Design the end stop that anchors a wrap spring in a prosthetic elbow. The spring's end is a straight leg of two brazed strips, 4 mm wide and 1.45 mm thick together. It passes through a slot in a lug of high-strength aluminium and pulls the stop against the lug's flat face with 5.4 kN. The slot is 4.2 mm wide across the leg's width. In the direction of its thickness the slot is closed 1.1 mm to one side of the leg's middle and open on the other. The stop goes on before the spring is hardened to 48 HRC, and must go through that heat with it. Production is 500 a year.

It has to pass through hardening with the spring, so it is made of the same 420 stainless and brazed on.

A plain round body is quickest to turn. At 7 mm diameter it overlaps the slot by 1.4 mm at each side and also bears on the closed end. That gives about 20 mm² of contact, or 270 MPa on the aluminium.

The leg passes right through a rectangular hole of 4.1 x 1.55 mm, which leaves 0.05 mm all round for the braze. At 4.6 mm long, the joint has about 50 mm² of surface, so 5.4 kN puts roughly 110 MPa of shear into it. At the hole's corners 1.3 mm of wall remains.

The hole is drilled, slotted and then broached, since a turned bore can't follow flat wire.

The part in OpenSCAD (millimetres):

```openscad
// Lock nipple. Brazed onto the lock spring's anchored leg.

$fn = 96;

lock_wire = [4, 0.6];
lock_nipple = [7, 4.6];
braze_gap = 0.05;
lock_doubler = [lock_wire[0], 0.8];
lock_anchored = [lock_wire[0], lock_wire[1] + braze_gap + lock_doubler[1]];  // the section of the anchored leg, with its doubler
eps = 0.01;

diameter = lock_nipple[0];
length = lock_nipple[1];

difference() {
    cylinder(d = diameter, h = length);
    translate([0, 0, length / 2])
        cube([lock_anchored[0] + 2 * braze_gap, lock_anchored[1] + 2 * braze_gap, length + 2 * eps], center = true);
}
```
